At the end of a robot arm this disc joins the last joint to the tool flange. Count depths from the joint's flange face. That flange is 76 mm across, with a 54 mm spigot, screw heads reaching 6 mm deep, eight M3 screws on a 62 mm circle that reach 5.4 mm deep, one 3 mm key, and an O-ring 72 mm across in its face. The tool flange meets the disc at 10.5 mm, with four lugs bored to 56 mm. It is held from the joint's side by M3 screws on a 63 mm circle, and clocked by a 3 mm pin 8 mm long on that circle. Round the lugs, which are 70 mm across, a light ring presses a gasket on the disc's rim and keeps coolant out.

Four wires pass the middle in a grommet for a 15 mm hole, and a small board hangs below on three M2 screws at 17 mm radius. The joint gives 36 N m, and coolant is about. 600 are needed each year.

Both neighbours must share one axis, so I turn the disc from 6061-T6, then mill its keyway, drill, polish and plate it.

A 54 mm bore takes the joint's spigot, 6.7 mm deep, which clears the screw heads by 0.7 mm. On the other side a 56 mm spigot, 1.5 mm high, centres the lugs. Between them is a 5.3 mm wall that holds the grommet and the board's M2 threads.

The tool flange's screws go in from the joint's side, so their heads must vanish before the joint goes on. Counterbores of 6 mm sink them 0.3 mm under the face. They end 69 mm across, inside the O-ring.

If the pin alone carried the 36 N m, it would see 36 / 0.0315 = 1.14 kN. With 4 mm of it in the disc that is about 100 MPa on the aluminium, well under its yield.

CAD program (FreeCAD, mm):

```python
"""Tool base."""

import math
import FreeCAD as App
import Part
from FreeCAD import Vector

FIT = 0.02  # a side, off the shaft: turned pilots and bonded seats
KEY_PRESS = 0.025  # a side: a link's keyways are this much narrower than its h9 keys, which nothing else keeps in
EDGE, LEAD_IN = 0.3, 0.5
PITCH = {2: 0.4, 2.5: 0.45, 3: 0.5, 4: 0.7, 6: 1, 8: 1, 16: 1.5}
CLEAR = {2: 2.4, 2.5: 2.9, 3: 3.4, 4: 4.5, 8: 9}
CAPTIVE = {3: (6, 0.6), 4: (8, 0.8)}  # ISO 10673 type S, the hardened washer that is captive under such a head: across, thick
TAP_LEAD, RUN_OUT = 2, 3  # pitches of thread past a screw's tip, and of drilled hole under that
FLANGE = 4
GROMMET_R = 7.5


class Size:
    """One joint size: its named sizes, and those that follow from them."""

    def __init__(self, r, gear_r, bolt, pilot_r, seam_places, seam_start, twist, key_angles, seam_key, seam_screw):
        self.r = r
        self.gear_r = gear_r
        self.bolt = bolt
        self.pilot_r = pilot_r
        self.seam_places = seam_places
        self.seam_start = seam_start
        self.twist = twist
        self.key_angles = key_angles
        self.seam_key = seam_key
        self.seam_screw = seam_screw
        self.seam_r = (self.pilot_r + self.gear_r) / 2


SMALL = Size(
    r=38, gear_r=35, bolt=3, pilot_r=27,
    seam_places=8, seam_start=-23.5, twist=12, key_angles=(7,), seam_key=(3, 6), seam_screw=10)
LIGHT_Z = -10.5
LUG_R = 35
LUG_BORE_R = 28
LUG_START = 45
LUG_SCREW_Z = -3.3
TOOL_DOWEL = 3
TOOL_DOWEL_ANGLE = 55
TOOL_DOWEL_DEPTH = 4
TOOL_BASE_RECESS = -6.7
TOOL_PILLAR_R = 17
TOOL_PILLAR_ANGLES = (50, 130, 270)


def polar(radius, angle):
    return radius * math.cos(math.radians(angle)), radius * math.sin(math.radians(angle))


def at_angles(radius, angles):
    return [polar(radius, angle) for angle in angles]


def spaced(count, start=0):
    return [start + 360 * k / count for k in range(count)]


def seam_angles(j):
    """A key takes the place of a screw that would stand beside it. Here the one key stands clear between two screws, so all eight stay."""
    return [angle for angle in spaced(j.seam_places, j.seam_start) if all(abs(angle - key) > j.twist for key in j.key_angles)]


def seam_holes(j):
    return at_angles(j.seam_r, seam_angles(j))


def key_places(j):
    """The middle of each key, in the parting face; its length lies along the radius."""
    return [App.Placement(Vector(*polar(j.seam_r, angle), 0), App.Rotation(Vector(0, 0, 1), angle)) for angle in j.key_angles]


def key_sketch(j, play=0, press=0):
    width, length = j.seam_key
    r = width / 2 + play - press
    x = length / 2 + play - r
    return Part.Face(Part.Wire([
        Part.LineSegment(Vector(-x, -r, 0), Vector(x, -r, 0)).toShape(),
        Part.Arc(Vector(x, -r, 0), Vector(x + r, 0, 0), Vector(x, r, 0)).toShape(),
        Part.LineSegment(Vector(x, r, 0), Vector(-x, r, 0)).toShape(),
        Part.Arc(Vector(-x, r, 0), Vector(-x - r, 0, 0), Vector(-x, -r, 0)).toShape()]))


def tapped(thread, engaged):
    return engaged + TAP_LEAD * PITCH[thread]


def seam_thread(j):
    return tapped(j.bolt, j.seam_screw - FLANGE - CAPTIVE[j.bolt][1])


def drilled(thread, depth):
    return depth + RUN_OUT * PITCH[thread]


def from_below(points, z):
    return [(Vector(x, y, z), Vector(0, 0, 1)) for x, y in points]


def from_above(points, z):
    return [(Vector(x, y, z), Vector(0, 0, -1)) for x, y in points]


def half_section(outline):
    """A face through (r, z) corners; a third number is the corner's chamfer."""
    corners = [Vector(corner[0], 0, corner[1]) for corner in outline]
    points = []
    for i, corner in enumerate(outline):
        here = corners[i]
        if len(corner) > 2:
            for other in (corners[i - 1], corners[(i + 1) % len(corners)]):
                points.append(here + (other - here).normalize() * corner[2])
        else:
            points.append(here)
    return Part.Face(Part.makePolygon(points + points[:1]))


def bore(places, diameter, depth):
    return [Part.makeCylinder(diameter / 2, depth, point, direction) for point, direction in places]


def tap(places, thread, depth):
    return bore(places, thread, depth) + bore(places, thread - PITCH[thread], drilled(thread, depth))


def ream(places, diameter, depth):
    return bore(places, diameter, depth) + bore(places, diameter - 0.2, depth + 1)


def seam_face(j):
    """In the link that carries a joint's output flange: holes for the seam screws, and keyways whose flanks grip the DIN 6885 keys."""
    depth = j.seam_key[0] / 2
    key = key_sketch(j, press=KEY_PRESS).translated(Vector(0, 0, -depth)).extrude(Vector(0, 0, 2 * depth))
    keyways = [key.transformed(place.toMatrix()) for place in key_places(j)]
    return tap(from_above(seam_holes(j), 0), j.bolt, seam_thread(j)) + keyways


def lug_holes():
    return at_angles((LUG_R + LUG_BORE_R) / 2, spaced(4, LUG_START))


def tool_dowel():
    return at_angles((LUG_R + LUG_BORE_R) / 2, [TOOL_DOWEL_ANGLE])


def tool_pillar_holes():
    return at_angles(TOOL_PILLAR_R, TOOL_PILLAR_ANGLES)


TOOL_BASE_FRONT = LIGHT_Z - 1.5
TOOL_BASE_WALL = TOOL_BASE_RECESS - TOOL_BASE_FRONT
LUG_COUNTERBORE = 6


def tool_base_outline():
    return [
        (GROMMET_R, TOOL_BASE_FRONT, LEAD_IN), (LUG_BORE_R - FIT, TOOL_BASE_FRONT, LEAD_IN), (LUG_BORE_R - FIT, LIGHT_Z), (SMALL.r, LIGHT_Z, EDGE),
        (SMALL.r, 0, EDGE), (SMALL.pilot_r, 0, LEAD_IN), (SMALL.pilot_r, TOOL_BASE_RECESS), (GROMMET_R, TOOL_BASE_RECESS, LEAD_IN)]


base = half_section(tool_base_outline()).revolve(Vector(0, 0, 0), Vector(0, 0, 1), 360)
holes = seam_face(SMALL)
holes += ream(from_below(tool_dowel(), LIGHT_Z), TOOL_DOWEL, TOOL_DOWEL_DEPTH)
holes += bore(from_above(lug_holes(), 0), CLEAR[3], -LIGHT_Z)
holes += bore(from_above(lug_holes(), 0), LUG_COUNTERBORE, -LUG_SCREW_Z)
holes += bore(from_above(tool_pillar_holes(), TOOL_BASE_RECESS), 2, TOOL_BASE_WALL)

result = base.cut(holes).removeSplitter()
Part.show(result)
```
